An insulated, heated chamber, which carries the door, needs an outer skin over top and sides that frames the door's opening. Heights count from the case floor.

- The floor under it is 965 mm wide and 812 mm deep.
- The insulation reaches 454 mm to each side of the middle and 812 mm up. Keep at least 20 mm of air outside it.
- Door opening: 816 x 714 mm, its middle 409 mm up. The floor's own upstand closes the front below it.
- Two hinge blocks, 38 x 72 mm, pass through the front 435.5 mm to one side, 279 mm above and below the opening's middle. A latch block, 38 x 130 mm, passes 431 mm to the other side at mid-height. They get hot and must not touch the skin.
- A fan in a removable rear sheet draws air in above the door.
- 150 a year.

Top and both sides come from one sheet, so the visible edges are bends and need no welding or grinding. The blank is about 2.7 m long, in 0.91 mm steel DC01, laser cut, folded and powder coated.

At 965 mm wide and 840 mm high, the wrap leaves about 27 mm of air outside the insulation. In front, flanges of 74 mm above and 74.5 mm at the sides frame the door and meet in mitres with a 1 mm gap. Notches clear the hinge blocks by 2.5 mm and the latch block by at least 3.5 mm. At least 25 mm of flange remains beside them.

Seventeen slots, 6.35 x 48 mm, admit air above the door. Lips 18 mm wide at the rear hold 15 M4 clinch nuts for the removable sheet. Lips 22 mm wide at the feet hold six more, so the wrap is screwed from below and, with the rear sheet and earth wires removed and hinges and latch unbolted, lifts off.

The model, in build123d:

```python
"""Case wrap. Top and both sides in one sheet, its top on z = 0, with flanges that meet in mitres. The constants' heights count from the ground, 784 below the case floor."""

from build123d import *

UP = (0, 0, 1)
DOWN = (0, 0, -1)
REAR = (0, -1, 0)
HINGE_SIDE = (1, 0, 0)
BELOW = (Align.CENTER, Align.CENTER, Align.MAX)
BOTH = (-1, 1)
GA20 = 0.91
SEAM = 0.5
CLINCH_HOLE = 5.4
SLOT_W, SLOT_PITCH = 6.35, 25.4  # air slots


def grid(xs, ys):
    return [(x, y) for x in xs for y in ys]


def pair(half):
    return (-half, half)


def row(pitch, count, middle=0):
    return [middle + pitch * (k - (count - 1) / 2) for k in range(count)]


DECK_Z = 783
CASE_W, CASE_Y0, CASE_Y1, CASE_Z1 = 965, 229, 1042, 1624
WRAP_Y0, FLOOR_Z = CASE_Y0 + GA20, DECK_Z + GA20
WRAP_D, WRAP_Y, CASE_MID = CASE_Y1 - WRAP_Y0, (WRAP_Y0 + CASE_Y1) / 2, (DECK_Z + CASE_Z1) / 2
AXIS_Z = 1193  # of chamber and door
MOUTH_W, MOUTH_H = 816, 714  # the opening in which the door sits
REAR_LIP = 18
FOOT_LIP = 22
SHEET_EDGE = 8.5  # from the case's outside to the rear sheet's screws
SHEET_XS, SHEET_ZS = row(214.5, 5), row(184, 5, CASE_MID - 1.5)
WRAP_NUTS = grid(SHEET_XS, (CASE_Z1 - SHEET_EDGE,)) + grid(pair(CASE_W / 2 - SHEET_EDGE), SHEET_ZS)
WRAP_SCREWS = grid(pair(CASE_W / 2 - 12), row(330, 3, WRAP_Y))  # x, y
CASE_SLOTS, CASE_SLOT_H, CASE_SLOT_Z = 17, 48, 1588
HINGE_X = 435.5
HINGE_SPAN = 558
HINGE_ZS = row(HINGE_SPAN, 2, AXIS_Z)
BLOCK_W = 38
HINGE_BLOCK_H = 72
LATCH_X = -431
LATCH_BLOCK_H = 130


def at(x, y, z, out=UP, turn=0):
    """A place whose z points along out, with its y upright where it can be."""
    across = HINGE_SIDE if out in (UP, DOWN) else Vector(UP).cross(Vector(out))
    return Plane((x, y, z), across, out).location * Rot(0, 0, turn)


def leg(length, bend, span=None, way=1):
    """One leg of a flange: outside length, from and to along its bend, the same for its flat, and way -1 to bend back."""
    return length, bend, span or bend, way


def flange(side, edge, t, *legs):
    """Legs folded square, one after the other, down from a flat under z = 0. side: degrees from +x; edge: to the first leg's outside."""
    corner, heading = Vector(edge - t / 2, -t / 2), Vector(1, 0)
    with BuildPart() as folded:
        for k, (length, bend, span, way) in enumerate(legs):
            onward = Vector(heading.Y, -heading.X) * way
            centre = corner + (onward - heading) * 1.5 * t
            with BuildSketch(Plane.XZ.offset(-bend[1])):
                with Locations(centre):
                    Circle(2 * t)
                    Circle(t, mode=Mode.SUBTRACT)
                with Locations(centre + (heading - onward) * 1.5 * t):
                    Rectangle(3 * t, 3 * t, mode=Mode.INTERSECT)
            extrude(amount=bend[1] - bend[0])
            straight = length - (2 if k == len(legs) - 1 else 4) * t
            with BuildSketch(Plane.XZ.offset(-span[1])):
                with Locations(corner + onward * (1.5 * t + straight / 2)):
                    Rectangle(*((straight, t) if k % 2 else (t, straight)))
            extrude(amount=span[1] - span[0])
            corner, heading = corner + onward * (length - t), onward
    return folded.part.rotate(Axis.Z, side)


def holes(d, points, depth=8):
    """Drills along z, to subtract: depth is shared out to both sides of each point."""
    with BuildPart() as drills:
        with Locations(*points):
            Cylinder(d / 2, depth)
    return drills.part


high, jamb, head = CASE_Z1 - FLOOR_Z, (CASE_W - MOUTH_W) / 2, CASE_Z1 - AXIS_Z - MOUTH_H / 2
corner = 2 * (GA20 + SEAM)
across, along = pair(CASE_W / 2 - corner), pair(WRAP_D / 2 - 2 * GA20)
with BuildPart() as wrap:
    add(flange(0, CASE_W / 2, GA20, leg(high, along), leg(FOOT_LIP, along)))
    with Locations(at(CASE_W / 2, 0, 0, HINGE_SIDE)):
        add(flange(0, WRAP_D / 2, GA20, leg(jamb, (SEAM - head - MOUTH_H, -corner))))
        add(flange(180, WRAP_D / 2, GA20, leg(REAR_LIP, (corner, high - 2 * GA20))))
    mirror(about=Plane.YZ)
    Box(CASE_W - 4 * GA20, WRAP_D - 4 * GA20, GA20, align=BELOW)
    add([flange(90, WRAP_D / 2, GA20, leg(head, across)), flange(270, WRAP_D / 2, GA20, leg(REAR_LIP, across))])
    with Locations(*[at(sx * (CASE_W - jamb) / 2, sy * (WRAP_D - GA20) / 2, -jamb / 2, REAR, 45 * sx) for sx, sy in grid(BOTH, BOTH)]):
        Box(1.6 * jamb, 2 * SEAM, GA20, mode=Mode.SUBTRACT)
    with BuildSketch(Plane(at(0, WRAP_D / 2, -CASE_Z1, REAR))):
        with Locations(*grid(row(2 * SLOT_PITCH, CASE_SLOTS), (CASE_SLOT_Z,))):
            Rectangle(SLOT_W, CASE_SLOT_H)
        with Locations(*grid((HINGE_X - 10,), HINGE_ZS)):
            Rectangle(BLOCK_W + 25, HINGE_BLOCK_H + 5)
        with Locations((LATCH_X + 10, AXIS_Z)):
            Rectangle(BLOCK_W + 29, LATCH_BLOCK_H + 7)
    extrude(amount=GA20, mode=Mode.SUBTRACT)
    add(holes(CLINCH_HOLE, [at(x, -WRAP_D / 2, z - CASE_Z1, REAR) for x, z in WRAP_NUTS]), mode=Mode.SUBTRACT)
    add(holes(CLINCH_HOLE, [(x, y - WRAP_Y, -high) for x, y in WRAP_SCREWS]), mode=Mode.SUBTRACT)

result = wrap.part
```
